Four equal members carry a leg's thrust past its servo motor, whose case must not be loaded. Each stands 45 mm from the motor's axis.

Heights from the foot plate's upper face:
- foot plate, 12 mm thick, with 6.6 mm holes, open below;
- motor case from 8 to 148, with a corner flute of 6.5 mm radius round each member's axis;
- motor flange from 148 to 156, with 6.6 mm holes;
- bearing housing flange from 156 to 168, aluminium, which can be tapped M6.

The member must also clamp the motor's flange to the housing. It has to be tightened with the motor in place, by a hand tool.

The four together see 8 kN of thrust, 11.9 kN at most, either way, and 19 N m of motor torque. Dusty halls; visible. 960 a year.

The rod is 10 mm in diameter, which leaves 1.5 mm to the flute. It is 148 mm between shoulders, so the upper shoulder presses on the motor's flange and the lower one stands on the foot plate. An M6 stud at each end passes the 6.6 mm holes. The upper one is 19 mm long: 8 for the flange and 11 in the housing. The lower one is 18 mm and leaves 6 mm for a nut.

Tightened to 8 N m, a stud clamps with about 6.7 kN against 3 kN of thrust per rod. That is 330 MPa in the thread, so I use 42CrMo4, nickel plated against rust.

The torque pushes each rod sideways with 19 / 0.045 / 4 = 106 N. This bends its ends by 7.8 N m. The shoulders would lift at about 12, or at 8.3 under a working pull of 2 kN. Under 3 kN they lift at 6.5, so full torque together with 3 kN of pull opens them on one side; whether the studs last under that is to be tested.

Two flats, 8 mm across, lie 2 to 8 mm above the foot plate, the only place where a spanner passes below the case. The rod is turned from bar, and the flats are milled.

The model, in CadQuery:

```python
"""Cage rod. Its upper stud draws the motor's flange against the housing; a dome nut draws the foot plate against its lower shoulder, z = 0."""

import cadquery as cq

CAGE_Z = 107
MOTOR_Z = 263
CAGE_D = 10
CAGE_TOP_STUD = 19
CAGE_FOOT_STUD = 18
CAGE_FLATS, CAGE_FLATS_AT, CAGE_FLATS_W = 8, 5, 6  # a spanner holds the rod here, below the motor's square case
MOTOR_FLANGE_T = 8


def half_section(outside):
    """The closed profile to revolve about Z, from a rising list of (diameter, z)."""
    points = [(0, outside[0][1]), *[(d / 2, z) for d, z in outside], (0, outside[-1][1])]
    return cq.Workplane("XZ").polyline(points).close()


CAGE_L = MOTOR_Z - MOTOR_FLANGE_T - CAGE_Z
CAGE_ENDS = (-CAGE_FOOT_STUD, CAGE_L + CAGE_TOP_STUD)
CAGE_ROD = [
    (4.8, CAGE_ENDS[0]), (6, CAGE_ENDS[0] + 0.6), (6, 0), (CAGE_D - 0.4, 0), (CAGE_D, 0.2),
    (CAGE_D, CAGE_L - 0.2), (CAGE_D - 0.4, CAGE_L), (6, CAGE_L), (6, CAGE_ENDS[1] - 0.6), (4.8, CAGE_ENDS[1]),
]

flats = (
    cq.Workplane("XY", origin=(0, 0, CAGE_FLATS_AT))
    .pushPoints([(0, side * (CAGE_FLATS + CAGE_D) / 2) for side in (1, -1)])
    .box(CAGE_D, CAGE_D, CAGE_FLATS_W)
)
rod = half_section(CAGE_ROD).revolve(360, (0, 0, 0), (0, 1, 0)).cut(flats)

result = rod
```
